This is the rear end of a step motor, with the rear bearing and the wiring inside. Positions run rearward from the shell's rear end; angles run anticlockwise seen from the rear, with the connector at 90 degrees.
- Shell: bore 83 mm, outside 86 mm.
- Bearing 30 x 9 mm from 2.5 mm, free to slide; its spring washer and shim (65 N) need a stop at 14 mm.
- Shaft 10 mm across, ending at 13.6 mm. A rod must reach that end from behind while a pulley is pressed on at the front.
- Four M4 screws on a 75 mm circle at 45, 135, 225 and 315 degrees, ending at 5.4 mm. Locating pin, up to 3.5 mm across, at 270 degrees, ending at 5.7 mm.
- Winding board, a ring 74 mm across with a 43 mm bore, at 8 to 9.6 mm. Round notches, 10.4 mm across, are centred on the four screws and the pin. Its 9.6 mm square header stands 28.6 mm off the axis at 176.4 degrees, up to 22.4 mm.
- Receptacle: G1/2 stem 11 mm long, centred at 28 mm, its seat at most 59 mm off the axis.
- Flat cover over 1 mm foam, squeezed to 0.65 mm.
- M4 earth terminal.
- Length up to 60 mm; 5,000 a year.

The receptacle decides the process. Its thread needs a solid pad about 12 mm deep, where pressure die-casting would risk pores. So the housing is poured in A356 in a gravity die, with a slide to form the pad. The pad's face lies 50.4 mm from the axis.

A 3 mm wall at 14 mm splits the inside. In front of it a hub holds the bearing in a 30.01 mm pocket, turned in line with the 82.98 mm spigot. A 16 mm window lets the header through to the wiring room behind.

Four bosses are tapped M4. A fifth has a 4 mm hole for the locating pin, loose enough to leave the centring to the spigot.

At the rear, three bare collars stand 0.65 mm above the gasket face. They stop the cover at the right squeeze and earth it. The earth terminal gets its own post, spot-faced to bare metal. The cast rooms have 1.5 to 2 degrees of draft.

The model, in CadQuery:

```python
"""Rear housing. z runs rearward along the shaft from the motor's mounting face, so the shell's rear end is at z = 118; y points to the connector."""

import math
import cadquery as cq

BODY_D = 86
REAR_SEAM = 118
REAR_FACE = 161
SEAM_CHAMFER = 0.3
SADDLE_START = 119  # where the housing's taper sinks below the saddle
HOUSING_REAR_D = 83.6
PAD_FRONT = 129.5
PAD_W = 28.6
PAD_TOP = 50.4
SADDLE_W = 39
SADDLE_END = 146.5
PORT_Z = 146
PORT_D = 20.96
COVER_CIRCLE = 72
COVER_ANGLES = (30, 150, 270)
COVER_SCREW_D = 3
COVER_TAP, COVER_DRILL = 8.5, 10.5  # depths
GASKET_T, GASKET_GAP = 1, 0.65  # closed-cell foam, free and squeezed by 35%
COVER_Z = REAR_FACE + GASKET_GAP
STOP_D = 5.4
STOCK, HOUSING_STOCK = 0.5, 1  # how deep a boss is sunk into its wall, and the machining stock
OUTER_DRAFT, INNER_DRAFT, HOUSING_DRAFT = 1.5, 3, 2
CAST_FILLET, WALL_BLEND = 1, 2.5
LEAD_IN = 0.4  # chamfer at seats and spigots
SPIGOT_L, SPIGOT_PLAY = 3, 0.02  # mean play of H7/js7; the thin shell gives where a pair is tight, and warmth tightens a loose one
BELL_ROOM_D = 78
HUB_D, HUB_LIP = 37, 0.5  # round each bearing, and how far it stands past it
WEB_FRONT, WEB_T = 132, 3  # the rear bearing wall
WEB_HOLE = 6  # lets a rod back the shaft up while a pulley is pressed on
SPRUE_FACE_D, SPRUE_FACE_DEPTH = 18, 0.2  # spot face where the sprue stood
WIRING_ROOM_D = 77
COVER_BOSS_D = 9
POST_X, POST_D, POST_TOP = 23, 8, 143  # post for the earth lug
POST_TAP = 7.5
POST_DRILL = 9.5
PORT_CORE_D, PORT_CORE_FLOOR = 17, 40.5
TIE_CIRCLE = 75
TIE_D = 4
TIE_BOSS_D = 8
TIE_TAP, TIE_DRILL = 10, 12.3  # depths
DIAGONALS = (45, 135, 225, 315)
CLOCK_FREE = 3.5  # the locating pin is a spring pin; its free end opens to this at most, and leans toward its slot
CLOCK_HOLE = CLOCK_FREE + 0.5  # clears that open end, so that the housing slips on and centres on its spigot alone
CLOCK_ANGLE, CLOCK_DEPTH = 270, 9.5
BOSS_ANGLES = (*DIAGONALS, CLOCK_ANGLE)
COUNTERSINK = 0.5  # leads pins and tie screws into their holes
BEARING_D = 30
BEARING_W = 9
POCKET_D = 30.01  # middle of H7, so that the outer rings slide
WAVE_HIGH = 2
SHIM_T = 0.5
REAR_BEARING_Z = WEB_FRONT - SHIM_T - WAVE_HIGH - BEARING_W
SHELL_BORE = 83
POLES = 8
POLE_PITCH = 360 / POLES
HEADER_POLE, HEADER_R, HEADER_ASIDE = 4, 28.5, -1.8  # turned by so many pole pitches, then out from the axis and aside
WINDOW_D = 16  # in the bearing wall, round the header


def tan(degrees):
    return math.tan(math.radians(degrees))


def polar(radius, degrees, centre=(0, 0)):
    return centre[0] + radius * math.cos(math.radians(degrees)), centre[1] + radius * math.sin(math.radians(degrees))


def ring_of(diameter, angles, z=0):
    return [(*polar(diameter / 2, a), z) for a in angles]


def revolved(points):
    """A half section (radius, z), revolved about z."""
    return cq.Workplane("XZ").polyline(points).close().revolve(360, (0, 0, 0), (0, 1, 0))


def turned(tool, degrees):
    """The tool turned about x."""
    return tool.rotate((0, 0, 0), (1, 0, 0), degrees)


def beyond(z):
    """All that could lie behind z."""
    return cq.Workplane("XY", origin=(0, 0, z)).circle(BODY_D).extrude(10)


REAR_SPIGOT_R = (SHELL_BORE - SPIGOT_PLAY) / 2
REAR_SPIGOT_END = REAR_SEAM - SPIGOT_L
REAR_HUB_END = REAR_BEARING_Z - HUB_LIP
HOUSING_SPIGOT = [(REAR_SPIGOT_R - LEAD_IN, REAR_SPIGOT_END), (REAR_SPIGOT_R, REAR_SPIGOT_END + LEAD_IN), (REAR_SPIGOT_R, REAR_SEAM),
                  (BODY_D / 2 - SEAM_CHAMFER, REAR_SEAM), (BODY_D / 2 + 1, REAR_SEAM + SEAM_CHAMFER + 1)]
HOUSING_POCKET = [(POCKET_D / 2 + LEAD_IN + 1, REAR_HUB_END - 1), (POCKET_D / 2, REAR_HUB_END + LEAD_IN), (POCKET_D / 2, WEB_FRONT), (WEB_HOLE / 2, WEB_FRONT)]
TAP_DRILL = {3: 2.5, 4: 3.3}
DRILL_POINT = 140
CLOCK_AT = polar(TIE_CIRCLE / 2, CLOCK_ANGLE)


def cast_room(diameter, mouth, floor, slope, boss_circle, boss_angles, boss_d):
    """The room that a die's core forms: drafted, with screw bosses blended into its wall."""
    boss_r = boss_circle / 2
    blend_r = diameter / 2 - WALL_BLEND  # where the blends' centres lie
    reach = boss_d / 2 + WALL_BLEND  # from a boss's centre to its blends' centres
    aside = math.acos((boss_r**2 + blend_r**2 - reach**2) / (2 * boss_r * blend_r))
    lean = math.degrees(math.atan2(blend_r * math.sin(aside), boss_r - blend_r * math.cos(aside)))
    aside = math.degrees(aside)
    angles = sorted(boss_angles)

    def outline(z, inset):
        wall, blend, boss = diameter / 2 - inset, WALL_BLEND - inset, boss_d / 2 + inset
        points = []  # ends and middles of the arcs, by turns
        for a, following in zip(angles, [*angles[1:], angles[0] + 360]):
            before, after = polar(blend_r, a - aside), polar(blend_r, a + aside)
            points += [
                polar(wall, a - aside),
                polar(blend, a + (lean - aside) / 2, before),
                polar(blend, a + lean, before),
                polar(boss_r - boss, a),
                polar(blend, a - lean, after),
                polar(blend, a - (lean - aside) / 2, after),
                polar(wall, a + aside),
                polar(wall, (a + following) / 2),
            ]
        points = [cq.Vector(x, y, z) for x, y in points]
        points.append(points[0])
        return cq.Wire.assembleEdges(
            [cq.Edge.makeThreePointArc(*points[i:i + 3]) for i in range(0, len(points) - 1, 2)]
        )

    room = cq.Solid.makeLoft([outline(mouth, 0), outline(floor, abs(floor - mouth) * tan(slope))], True)
    return cq.Workplane(obj=room).faces("<Z" if floor < mouth else ">Z").edges().fillet(CAST_FILLET)


def cast_boss(diameter, height):
    """A drafted boss on z = 0 with a fillet at its root."""
    root = diameter / 2 + height * tan(OUTER_DRAFT)
    return (
        revolved([(0, -STOCK), (root + 1.2, -STOCK), (root + 1.2, 0), (root, 0), (diameter / 2, height), (0, height)])
        .edges()
        .filter(lambda e: e.geomType() == "CIRCLE" and abs(e.radius() - root) < 1e-4)
        .fillet(CAST_FILLET)
    )


def cored_hole(diameter, depth, slope=INNER_DRAFT):
    """The room of a tapered core pin, from z = 0 downward."""
    pin = revolved([(0, 0), (diameter / 2, 0), (diameter / 2 - depth * tan(slope), -depth), (0, -depth)])
    return pin.faces("<Z").edges().fillet(CAST_FILLET - 0.2)


def countersink(d):
    """The lead-in of a hole that runs from z = 0 downward."""
    return revolved([(0, 0), (d / 2 + COUNTERSINK, 0), (0, -d / 2 - COUNTERSINK)])


def clock_hole():
    """The blind hole for a spring pin, from z = 0 downward."""
    r = CLOCK_HOLE / 2
    return revolved([(0, 0), (r + COUNTERSINK, 0), (r, -COUNTERSINK), (r, -CLOCK_DEPTH), (0, -CLOCK_DEPTH - r / tan(DRILL_POINT / 2))])


def tapped_hole(d, tap_depth, drill_depth):
    """A blind tapped hole from z = 0 downward, ending in the drill's point."""
    core = TAP_DRILL[d] / 2
    return revolved([(0, 0), (d / 2, 0), (d / 2, -tap_depth), (core, -tap_depth), (core, -drill_depth),
                     (0, -drill_depth - core / tan(DRILL_POINT / 2))])


def rear_housing_casting():
    """The rear housing as it leaves the gravity die, which suits its solid pad; a slide forms pad, saddle and port."""
    r, spigot = BODY_D / 2, SHELL_BORE / 2 + HOUSING_STOCK
    mouth, shoulder, back, web_back = REAR_SPIGOT_END - HOUSING_STOCK, REAR_SEAM - HOUSING_STOCK, COVER_Z + HOUSING_STOCK, WEB_FRONT + WEB_T
    taper = (BODY_D - HOUSING_REAR_D) / 2 / (back - SADDLE_START)
    pad_l = back + 2 - PAD_FRONT

    saddle = (
        cq.Workplane("XY", origin=(0, 0, shoulder))
        .circle(r)
        .extrude(SADDLE_END - shoulder)
        .intersect(
            cq.Workplane("XY", origin=(0, 0, shoulder))
            .box(SADDLE_W, BODY_D, SADDLE_END - shoulder, centered=(True, False, False))
        )
    )
    pad = (
        cq.Workplane("XZ", origin=(0, PAD_TOP + HOUSING_STOCK, PAD_FRONT + pad_l / 2))
        .placeSketch(cq.Sketch().rect(PAD_W, pad_l).vertices().fillet(0.6))
        .extrude(PAD_TOP - WIRING_ROOM_D / 2 + 3, taper=-OUTER_DRAFT)
        .cut(beyond(back))
    )
    body = revolved([
        (0, mouth), (spigot - 0.1, mouth), (spigot, shoulder), (r + (SADDLE_START - shoulder) * taper, shoulder), (HOUSING_REAR_D / 2, back), (0, back),
    ])
    casting = (
        body.union(saddle)
        .union(pad)
        .cut(cast_room(BELL_ROOM_D, mouth, WEB_FRONT, HOUSING_DRAFT, TIE_CIRCLE, BOSS_ANGLES, TIE_BOSS_D))
        .cut(cast_room(WIRING_ROOM_D, back, web_back, OUTER_DRAFT, COVER_CIRCLE, COVER_ANGLES, COVER_BOSS_D))
        .union(turned(cast_boss(HUB_D, WEB_FRONT - REAR_HUB_END), 180).translate((0, 0, WEB_FRONT)))
        .union(cast_boss(POST_D, POST_TOP + HOUSING_STOCK - web_back).translate((POST_X, 0, web_back)))
    )

    bearing_core = cored_hole(BEARING_D - 2 * HOUSING_STOCK, WEB_FRONT - HOUSING_STOCK - REAR_HUB_END)
    casting = casting.cut(turned(bearing_core, 180).translate((0, 0, REAR_HUB_END)))
    tie_core = turned(cored_hole(TAP_DRILL[TIE_D] - 0.3, 7, 2), 180)
    for p in ring_of(TIE_CIRCLE, BOSS_ANGLES, mouth):
        casting = casting.cut(tie_core.translate(p))
    port_core = cored_hole(PORT_CORE_D, PAD_TOP + HOUSING_STOCK - PORT_CORE_FLOOR, 2)
    return casting.cut(turned(port_core, -90).translate((0, PAD_TOP + HOUSING_STOCK, PORT_Z)))


housing = (
    rear_housing_casting()
    .cut(revolved([(0, REAR_SPIGOT_END), *HOUSING_SPIGOT, (HOUSING_SPIGOT[-1][0], REAR_SEAM - 8), (0, REAR_SEAM - 8)]))
    .cut(revolved([(0, HOUSING_POCKET[0][1]), *HOUSING_POCKET, (WEB_HOLE / 2, POST_TOP), (0, POST_TOP)]))
    .cut(beyond(COVER_Z))
)

# gasket face, leaving the cover's stops
housing = housing.cut(
    cq.Workplane("XY", origin=(0, 0, REAR_FACE))
    .circle(BODY_D)
    .pushPoints(ring_of(COVER_CIRCLE, COVER_ANGLES))
    .circle(STOP_D / 2)
    .extrude(GASKET_T)
)

# pad face
pad_face = cq.Workplane("XZ", origin=(0, PAD_TOP, PORT_Z))
housing = housing.cut(pad_face.rect(BODY_D, BODY_D).extrude(-2 * HOUSING_STOCK))
housing = housing.cut(
    cq.Workplane("XZ", origin=(0, PAD_TOP, PORT_Z)).circle(PORT_D / 2).extrude(PAD_TOP - WIRING_ROOM_D / 2 + 4)
)

tie_hole = turned(tapped_hole(TIE_D, TIE_TAP, TIE_DRILL), 180)
tie_countersink = turned(countersink(TIE_D), 180)
for p in ring_of(TIE_CIRCLE, DIAGONALS, REAR_SPIGOT_END):
    housing = housing.cut(tie_hole.translate(p)).cut(tie_countersink.translate(p))
housing = housing.cut(turned(clock_hole(), 180).translate((*CLOCK_AT, REAR_SPIGOT_END)))

cover_hole = tapped_hole(COVER_SCREW_D, COVER_TAP, COVER_DRILL)
for p in ring_of(COVER_CIRCLE, COVER_ANGLES, COVER_Z):
    housing = housing.cut(cover_hole.translate(p))

# spot face: bare metal for the earth lug
housing = housing.cut(
    cq.Workplane("XY", origin=(POST_X, 0, POST_TOP)).circle(POST_D / 2 + 1).extrude(2 * HOUSING_STOCK)
)
housing = housing.cut(tapped_hole(TIE_D, POST_TAP, POST_DRILL).translate((POST_X, 0, POST_TOP)))

housing = housing.cut(
    cq.Workplane("XY", origin=(0, 0, WEB_FRONT + WEB_T - SPRUE_FACE_DEPTH)).circle(SPRUE_FACE_D / 2).extrude(WEB_T)
)
housing = housing.cut(
    cq.Workplane("XY", origin=(0, 0, WEB_FRONT + WEB_T / 2))
    .transformed(rotate=(0, 0, HEADER_POLE * POLE_PITCH))
    .moveTo(HEADER_R, HEADER_ASIDE)
    .circle(WINDOW_D / 2)
    .extrude(WEB_T, both=True)
)

result = housing
```
